- Mounts a small servo motor over a belt drive and lets the belt be tensioned. One pattern serves two drives in each robot.
- Datum: motor axis and the tops of two posts, z = 0; the belt pulls toward +x.
- Posts: M5 threads at x = ±31 mm, about 11 mm across at the top and slightly thicker below.
- Motor: stands on top, shaft down; 40 mm flange, Ø30 pilot, two screws M4 x 10 from above on a 46 mm circle at 45°, through a 6 mm flange.
- Brake: hangs 25 mm below on two M3 screws, 48 mm apart across the belt's direction.
- The motor must shift 4 mm along x, and hold its place when locked.
- Belt pull: about 90 N at peak torque. Brake torque: 0.6 N m.
- 3,000 a year.

A flat plate would carry the motor, but tensioning by hand while tightening screws is unreliable. I bend one end down into a tab beyond the rear post. An M4 screw in the tab, 9 mm below the post's top, pushes its head against the post and draws the motor away from the belt. A nut locks it.

Two slots 5.5 mm wide allow the 4 mm of travel and take the M5 clamping screws. A 30.2 mm hole centres the motor's pilot.

The sheet is 4 mm S235. The M4 x 10 motor screws pass 6 mm of flange and fill the remaining 4 mm with thread, so no nuts are needed above the belt. The brake's two M3 holes are tapped too.

Laser cutting and one bend make both drives' plates without a special tool. The outline narrows from 57 mm at the brake screws to 18 mm at the tab. Tapping follows, then tumbling and zinc plating.

The part in CadQuery (millimetres):

```python
"""Motor plate. Slides on two posts; the head of the screw in its tab pushes on the rear post."""

import math
import cadquery as cq

CLEAR = {3: 3.4, 4: 4.5, 5: 5.5, 6: 6.6, 8: 9}
SMALL_MOTOR = dict(side=40, long=52, cap=18, flange=6, pilot=30, pcd=46, holes=2, shaft=8, reach=38, socket=5.5)
PLATE_THICK, PLATE_SLOT_X, PLATE_SLIDE, PLATE_TAB_X, PLATE_TAB_LOW, TENSION_DROP = 4, 31, 4, -46, -18, 9
PLATE_OUTLINE = [(41, 9), (8, 28.5), (-8, 28.5), (-22, 22), (-38, 9), (-60, 9)]  # half
BRAKE_PCD = 48


def polar(r, angle, about=(0, 0)):
    return about[0] + r * math.cos(math.radians(angle)), about[1] + r * math.sin(math.radians(angle))


def circle_of(d, count, start=0, about=(0, 0)):
    return [polar(d / 2, start + 360 * k / count, about) for k in range(count)]


def mirrored(half):
    return [*half, *((x, -y) for x, y in half[::-1])]


def rounded(points, radius):
    """An outline with round corners."""
    return cq.Sketch().polygon([*points, points[0]]).vertices().fillet(radius)


def bent(line, thick, radius, wide):
    """Sheet bent down at the far end of a middle line in x and z."""
    (x0, z0), (x1, _), (_, z2) = line
    t = thick / 2
    return (
        cq.Workplane("XZ", origin=(0, wide / 2, 0))
        .polyline([(x0, z0 - t), (x0, z0 + t), (x1 - t, z0 + t), (x1 - t, z2), (x1 + t, z2), (x1 + t, z0 - t)])
        .close()
        .extrude(wide)
        .edges(cq.selectors.NearestToPointSelector((x1 + t, 0, z0 - t)))
        .fillet(radius)
        .edges(cq.selectors.NearestToPointSelector((x1 - t, 0, z0 + t)))
        .fillet(radius + thick)
    )


SMALL_MOTOR_SCREWS, BRAKE_SCREWS = circle_of(SMALL_MOTOR["pcd"], 2, 45), circle_of(BRAKE_PCD, 2, 90)
MOTOR_PLATE_LINE = [(PLATE_OUTLINE[0][0], PLATE_THICK / 2), (PLATE_TAB_X - 1.5 * PLATE_THICK, PLATE_THICK / 2), (PLATE_TAB_X - 1.5 * PLATE_THICK, PLATE_TAB_LOW)]

outline = (
    cq.Workplane("XY", origin=(0, 0, -40))
    .placeSketch(rounded(mirrored(PLATE_OUTLINE), 2))
    .extrude(80)
)

plate = (
    bent(MOTOR_PLATE_LINE, PLATE_THICK, PLATE_THICK, 80)
    .intersect(outline)
    .faces(">Z")
    .workplane(origin=(0, 0, 0))
    .hole(SMALL_MOTOR["pilot"] + 0.2)
    .pushPoints(SMALL_MOTOR_SCREWS)
    .hole(4)
    .pushPoints(BRAKE_SCREWS)
    .hole(3)
    .pushPoints([(-PLATE_SLOT_X, 0), (PLATE_SLOT_X, 0)])
    .slot2D(PLATE_SLIDE + CLEAR[5], CLEAR[5])
    .cutThruAll()
    .faces("<X")
    .workplane(origin=(0, 0, -TENSION_DROP))
    .hole(4)
)

result = plate
```
